This is one of two blades on a drone rotor that turns anticlockwise seen from above. It swings on a pin, so that it can be folded for transport.

- Pin: 25 mm from the rotor's axis, with a bush 10 mm outside and 8 mm long between pin and blade.
- Hub: 8 mm of height for the root. A pillar's face lies 11 mm inboard of the pin.
- Tip: 295 mm from the rotor's axis.
- Work: 20 N of lift in hover at 3,850 rpm, 53 N at 6,290 rpm.
- Blades are changed in the field and must match in weight within a rotor.
- Edges meet grass and grit, and hands when folding.
- -10 to 40 °C, light rain.
- 800 a year.

A twisted, cambered shape needed 800 times a year, with little spread in weight, calls for a mould. Nylon with 30% glass is tough enough for grass and grit.

Pull rules the root. I expect 36 g centred about 118 mm out: at 659 rad/s that is 1.85 kN. The eye fills the 8 mm height, so the bush presses with 1,850/(10 x 8) = 23 MPa. Its thickened rings sit 1.3 mm inboard, on the side where the pin bears. I estimate 60 MPa at the hole's edge against about 100 at break, so a spin test must prove it. The bore is reamed after moulding. The root's 10.7 mm radius passes the pillar by 0.3 mm.

Pitch falls from 16° near the root, where the blade moves slowly, to under 8° near the tip. The width goes from 51 to about 20 mm and the thickness from 4.2 to 1.6 mm. Edges stay about 1 mm thick, so they fill and don't cut.

The model, in FreeCAD:

```python
"""Anticlockwise blade. Origin: on the pin's axis, 25 mm out from the rotor's, at half the root's height; x points to the tip, z up."""

import FreeCAD as App
import Part
from FreeCAD import Vector

PROPELLER, PIVOT_R = 590, 25  # a hub's two blades are weighed and paired within 0.05 g
ROOT = 8
ROOT_R = 10.7
SHANK = 5
ROOT_END = 13
ROOT_EYE = 10
EYE_BOSS, EYE_SHIFT = 9.3, 1.3
TIP = PROPELLER / 2 - PIVOT_R
BLADE_NECK = [(ROOT_END, ROOT_R, 0, -ROOT_R, 0, SHANK, SHANK, 0), (22, 11.2, 0.2, -12, -1, 4.8, 3.4, 0.2), (32, 14, 1.8, -23, -5.8, 4.4, 1.6, 0.9), (42, 17, 3.2, -34, -11.5, 4.2, 1, 1.5)]
BLADE_SPAN = [BLADE_NECK[-1], (97, 17.5, 3.4, -29.5, -9, 3.5, 1, 1.5), (152, 15.5, 2.8, -23, -5.3, 2.8, 1, 1.2), (207, 12.5, 2, -16.5, -2.7, 2.2, 0.9, 0.8), (TIP - 8, 9.5, 1.3, -10, -1.3, 1.6, 0.9, 0.5)]
BLADE_TIP = [BLADE_SPAN[-1], (TIP - 3, 8, 1.1, -9.2, -1.2, 1.5, 0.9, 0.4), (TIP, 4, 0.7, -7, -0.8, 1.2, 0.9, 0.3)]
Z = Vector(0, 0, 1)


def blade_curve(row, side, hand):
    """Control points of a section's upper (1), lower (-1) or camber (0) line, from the leading edge."""
    x, y0, z0, y1, z1, thick, land, camber = row
    rise = [side * land / 2 + side * (thick - land) / 2 * t + camber * c for t, c in ((0, 0), (1.5, 0.7), (1.1, 1.7), (0, 0))]
    return [Vector(x, hand * (y0 + (y1 - y0) * u), z0 + (z1 - z0) * u + h) for u, h in zip((0, 0.1, 0.45, 1), rise)]


def bezier(points):
    curve = Part.BezierCurve()
    curve.setPoles(points)
    return curve.toShape()


def blade_section(row, hand):
    upper, lower = blade_curve(row, 1, hand), blade_curve(row, -1, hand)
    return Part.Wire([bezier(upper), Part.makeLine(upper[-1], lower[-1]), bezier(lower[::-1]), Part.makeLine(lower[0], upper[0])])


hand = 1

part = Part.makeCylinder(ROOT_R, SHANK, Vector(0, 0, -SHANK / 2))
part = part.fuse(Part.makeBox(ROOT_END, 2 * ROOT_R, SHANK, Vector(0, -ROOT_R, -SHANK / 2))).removeSplitter()
for s in (-1, 1):  # the eye is thickened on both faces, toward the side that the pin bears on
    part = part.fuse(Part.makeCone(EYE_BOSS, EYE_BOSS - 0.5, (ROOT - SHANK) / 2, Vector(-EYE_SHIFT, 0, s * SHANK / 2), Z * s))
part = part.removeSplitter()
part = part.cut(Part.makeCylinder(ROOT_EYE / 2, ROOT, Vector(0, 0, -ROOT / 2)))
for rows in (BLADE_NECK, BLADE_SPAN, BLADE_TIP):
    part = part.fuse(Part.makeLoft([blade_section(row, hand) for row in rows], True, False, False, 8))

result = part.removeSplitter()
Part.show(result)
```
